A flooded lifting arm swings through 72° on this part, while a jacketed cable up to 3 mm thick passes through it from a dry housing. Measured outward from the housing's outer face, the wall is 5.5 mm thick behind it and has room for a 10 mm hole; the arm's inner face is at 5 mm, its 12 mm bush runs from 5 to 9 mm, and beyond the bush lies a recess 17 mm wide with a cover at 15 mm. The arm can pull sideways with 450 N, a rubber cable seal made for a 5.5 mm cavity must keep out 10 m of water, and the yearly need is 300.

Bearing journal, cable passage and seal seat share one axis, so the part is turned from bar. Stainless 316 stands up to the flooded arm.

An M10 × 1 end, 5.5 mm long with its thread relief, uses the wall's full thickness. A 24 mm collar bears on the housing and leaves 0.3 mm of play to the arm. Two 3 mm spanner holes in its rim tighten it. The thread goes in with thread sealant, as the bare collar would let water creep along it into the housing. The 11.94 mm journal runs through the bush and ends at 11 mm; a groove just beyond the bush takes an inverted retaining ring, about 15.7 mm across, as the lugs of an ordinary one would not go into the 17 mm recess.

From outside, a 5.5 mm bore holds the cable seal. It stops on a step to a 3.5 mm throat, so water pressure pushes the seal against metal. Both mouths flare, and the outer one opens to 10 mm so that the cable can turn into the arm.

The weakest section is the thread relief, 8.6 mm outside and 5.5 mm inside. At 450 N and a 7 mm lever it sees 3150 / 52 = 61 MPa.

The model, in FreeCAD:

```python
"""Lower pivot."""

import FreeCAD as App
import Part
from FreeCAD import Vector

CLIP_GROOVE_D = 11.5
CLIP_GROOVE_W = 1.1
HOOD_HALF = 20
ROOM_HALF = 14.5
FRONT_ARM_IN = 25
PIN_D = 12
COLLAR_D = 24
FRONT_BUSH_L = 4
PIN_OUT = 6
DOWN = (0, 0, -1)
UP = (0, 0, 1)
SIDES = (-1, 1)


def at(x, y, z, out=UP):
    """A place on a face that looks along out."""
    return App.Placement(Vector(x, y, z), App.Rotation(Vector(*UP), Vector(*out)))


def turned(*points):
    """A profile through (radius, z) points, revolved about z."""
    corners = [Vector(r, 0, z) for r, z in points]
    section = Part.Face(Part.makePolygon(corners + corners[:1]))
    return section.revolve(Vector(0, 0, 0), Vector(*UP), 360)


def cut(body, places, *points):
    for place in places:
        cutter = turned(*points)
        cutter.Placement = place
        body = body.cut(cutter)
    return body


def drill(body, places, d, depth):
    return cut(body, places, (0, 0), (d / 2, 0), (d / 2, -depth), (0, -depth - 0.18 * d))


def bore(body, places, d, depth, lead=0):
    """A flat-bottomed seat, with a lead-in chamfer."""
    mouth = [(d / 2 + lead, 0), (d / 2, -lead)] if lead else [(d / 2, 0)]
    return cut(body, places, (0, 0), *mouth, (d / 2, -depth), (0, -depth))


def clip_groove(body, z):
    """In a 12 mm axle or pin, from z upward."""
    return cut(body, [at(0, 0, z)], (CLIP_GROOVE_D / 2, 0), (7, 0), (7, CLIP_GROOVE_W), (CLIP_GROOVE_D / 2, CLIP_GROOVE_W))


LOWER_THREAD = HOOD_HALF - ROOM_HALF
WIRE_SEAL_D, WIRE_SEAL_AT, PIVOT_MOUTH, PIVOT_BELL = 5.5, -2.5, 6.5, 10  # the bell lets a 3 mm cable turn into the arm on R9


def spanner_holes(collar):
    return [at(0, s * COLLAR_D / 2, collar / 2, (0, s, 0)) for s in SIDES]


def pivot_blank(length, collar, bush, end):
    """Screwed into the housing up to z = 0, its outer face; z runs outward."""
    r = PIN_D / 2 - 0.03
    blank = turned(
        (0, -length), (4.3, -length), (5, 0.7 - length), (5, -1.5), (4.3, -1.5), (4.3, 0),
        (COLLAR_D / 2 - 0.5, 0), (COLLAR_D / 2, 0.5), (COLLAR_D / 2, collar - 0.8), (COLLAR_D / 2 - 0.5, collar - 0.3),
        (r, collar - 0.3), (r, end - 0.3), (r - 0.3, end), (0, end),
    )
    blank = drill(blank, spanner_holes(collar), 3, 3)
    return clip_groove(blank, collar + bush)


def make_wire_pivot(length, collar, floor, throat):
    """The wires pass through it; its wide bore ends at floor."""
    end = collar + PIN_OUT
    pivot = pivot_blank(length, collar, FRONT_BUSH_L, end)
    pivot = bore(pivot, [at(0, 0, end)], WIRE_SEAL_D, end - floor, (PIVOT_BELL - WIRE_SEAL_D) / 2)
    return bore(pivot, [at(0, 0, -length, DOWN)], throat, end + length, (PIVOT_MOUTH - throat) / 2)


result = make_wire_pivot(LOWER_THREAD, FRONT_ARM_IN - HOOD_HALF, WIRE_SEAL_AT, 3.5)
Part.show(result)
```
